This part lines the window of a plug-in outlet, carries its cover and guides the plug. Datum: the window's middle and the casing's outer face, seen from the front.

The window is 108 × 29 mm with 2 mm corners, in 0.6 mm steel. A foam frame, 3 mm thick and 3 mm wide, seals round it and wants squeezing by a third. A shutter slides 5.2 mm behind the face. Fixing is from the front only, without tools: a housing inside offers four ledges at ±49 mm, 14.5 mm behind the face, their outer sides 12.1 mm above and below the middle.

The plug's four jaws need 10 × 14 mm openings at ±13.5 and ±40.5 mm, 3 mm up. Its 4 mm earth pin enters at −27 mm, 9.5 mm down, and must fit one way round only.

The cover, 116 × 37 mm, swings on two 2 mm pins, 22.2 mm down and 3.7 mm out. Each is held in this part by a knurl, 2.25 mm across and 4 mm long. Its two latches, 12 mm wide at ±27 mm, hook under an edge 7 mm up. 36,000 a year, flame-retardant.

Four snap hooks and a set of plug openings in one piece point to an injection moulding. Polycarbonate is tough enough for hooks that must bend once at assembly.

A 116 × 37 mm frame lies outside the window and a well, 107.6 × 28.6 mm, drops through it with 0.2 mm to spare on each side. The well's 1.5 mm floor ends 5 mm behind the face, just clear of the shutter. Behind the frame a groove leaves the foam 2 mm, a third less than its 3 mm. The frame's rim stands 0.2 mm off the casing, so the hooks can be pressed past their ledges before they settle back.

Each hook is 1.8 mm thick, with its barb 9.5 mm behind the floor. It bends 0.6 mm to pass its ledge: 1.5 × 1.8 × 0.6 / 9.5² = 1.8% strain.

The floor has the four jaw openings, two latch slots and one 4.4 mm pin hole off centre. A plug turned round brings its 4 mm pin to the right latch slot, which is only 3.8 mm high and stops it; its jaws come 6 mm below their openings and strike the floor. Lugs at both lower corners hold the hinge pins.

The part in CadQuery (millimetres):

```python
"""Face plate. Frame under the cover. Its well passes the window and hooks into the shutter base."""

from math import radians, tan
import cadquery as cq

POLES, POLE_PITCH = 4, 27
POLE_X = [(k - (POLES - 1) / 2) * POLE_PITCH for k in range(POLES)]
SIDES = (-1, 1)
WALL = 2
DRAFT, RIB_DRAFT, SHUT_OFF = 1, 0.6, 3
PLAY, CLEAR = 0.2, 1  # round what is guided, and round what only passes
SMALL_R = 1
WINDOW_W, WINDOW_H, WINDOW_R = 108, 29, 2
PE_X = -POLE_PITCH
COVER_W, FRAME_H, FRAME_R = 116, 37, 1.5
SKIN, RIM, SKIN_R = 1.5, 1, 0.4
GASKET_ROOM = 2
KNUCKLE_R, KNUCKLE_W = GASKET_ROOM + SKIN, 6
FRAME_LEVEL = KNUCKLE_R + PLAY
HINGE_Z = -(FRAME_H / 2 + PLAY + KNUCKLE_R)
WELL_W, WELL_H, WELL_LEVEL = WINDOW_W - 2 * PLAY, WINDOW_H - 2 * PLAY, -5
PORT_W, PORT_H, PORT_Z, PORT_R = 10, 14, 3, 1  # for the tap-off's jaws
PIN_Z, PIN_HOLE = -9.5, 4.4  # for its earth pin
LATCH_X = POLE_PITCH
LATCH_Z = 7
LATCH_W = 12
LATCH_SLOT = 3.8
BARB, BARB_LAND, BARB_LEAD = 0.8, 0.4, 2
HOOK_X, HOOK_W, HOOK_T, CATCH_LEVEL = 49, 5, 1.8, -14.5  # face plate's hooks
HOOK_Z = WELL_H / 2 - HOOK_T - PLAY
HINGE_PIN_D = 2


def slope(angle):
    return tan(radians(angle))


def front(level=0):
    """An upright plane, so far toward the front."""
    return cq.Workplane("XZ").workplane(offset=level)


def rounded(width, height, radius):
    return cq.Sketch().rect(width, height).vertices().fillet(radius)


def ports(level, depth):
    """The four openings for the tap-off's jaws."""
    return (
        front(level)
        .pushPoints([(x, PORT_Z) for x in POLE_X])
        .rect(PORT_W, PORT_H)
        .extrude(depth)
        .edges("|Y")
        .fillet(PORT_R)
    )


def hooks():
    # The face plate's four hooks, which narrow toward their barbs
    root, catch, tip = -WELL_LEVEL, -CATCH_LEVEL, BARB_LAND + BARB_LEAD - CATCH_LEVEL
    tip_w = HOOK_W - 2 * (tip - root) * slope(SHUT_OFF)
    outline = (
        cq.Workplane("XY")
        .polyline([
            (HOOK_X - HOOK_W / 2, root),
            (HOOK_X + HOOK_W / 2, root),
            (HOOK_X + tip_w / 2, tip),
            (HOOK_X - tip_w / 2, tip),
        ])
        .close()
        .extrude(WELL_H, both=True)
    )
    return (
        cq.Workplane("YZ")
        .polyline([
            (root, HOOK_Z),
            (catch, HOOK_Z - (catch - root) * slope(RIB_DRAFT)),
            (catch, HOOK_Z - BARB),
            (catch + BARB_LAND, HOOK_Z - BARB),
            (tip, HOOK_Z + PLAY),
            (tip, HOOK_Z + HOOK_T - (tip - root) * slope(RIB_DRAFT)),
            (root, HOOK_Z + HOOK_T),
        ])
        .close()
        .extrude(WELL_W / 2, both=True)
        .intersect(outline)
        .mirror("XY", union=True)
        .mirror("YZ", union=True)
    )


floor = WELL_LEVEL + SKIN

# the rim stands clear of the casing, so that the hooks can be pressed past their catches
plate = front(FRAME_LEVEL).placeSketch(rounded(COVER_W, FRAME_H, FRAME_R)).extrude(PLAY - FRAME_LEVEL, taper=DRAFT)

# room for the window gasket
gasket_room = front().placeSketch(rounded(COVER_W - 2 * RIM, FRAME_H - 2 * RIM, FRAME_R - RIM)).extrude(GASKET_ROOM)
well = front(GASKET_ROOM).placeSketch(rounded(WELL_W, WELL_H, WINDOW_R)).extrude(WELL_LEVEL - GASKET_ROOM, taper=DRAFT)
pocket = (
    front(floor)
    .placeSketch(rounded(WELL_W - 2 * SKIN, WELL_H - 2 * SKIN, SMALL_R))
    .extrude(FRAME_LEVEL - floor, taper=-DRAFT)
)
plate = plate.cut(gasket_room).union(well).cut(pocket)

# The inside edges along which the walls rise from the well's floor and from the gasket's seat
plate = plate.faces("|Y").faces(">Y[1] or >Y[-2]").edges().fillet(SKIN_R)

plate = plate.cut(ports(WELL_LEVEL, SKIN))

# earth hole, latch slots, and a window over each barb
earth_hole = front(WELL_LEVEL).moveTo(PE_X, PIN_Z).circle(PIN_HOLE / 2).extrude(SKIN + SKIN_R)
latch_slots = (
    front(WELL_LEVEL)
    .pushPoints([(s * LATCH_X, LATCH_Z + LATCH_SLOT / 2) for s in SIDES])
    .rect(LATCH_W + CLEAR, LATCH_SLOT)
    .extrude(SKIN + SKIN_R)
    .edges("|Y")
    .fillet(SKIN_R)
)
barb_windows = (
    front(WELL_LEVEL)
    .rarray(2 * HOOK_X, 2 * HOOK_Z - WALL, 2, 2)
    .rect(HOOK_W, WALL)
    .extrude(SKIN + SKIN_R)
)
plate = plate.cut(earth_hole).cut(latch_slots).cut(barb_windows)

plate = plate.union(hooks())

# hinge lugs
lug_w = KNUCKLE_W - FRAME_R
lug = (
    cq.Workplane("YZ", origin=(COVER_W / 2 - FRAME_R, -FRAME_LEVEL, HINGE_Z))
    .circle(KNUCKLE_R)
    .extrude(-lug_w)
    .moveTo(0, 0)
    .rect(KNUCKLE_R, KNUCKLE_R + 2 * PLAY, centered=False)
    .extrude(-lug_w)
    .moveTo(0, 0)
    .circle(HINGE_PIN_D / 2)
    .cutBlind(-lug_w)
)
plate = plate.union(lug).union(lug.mirror("YZ"))

result = plate
```
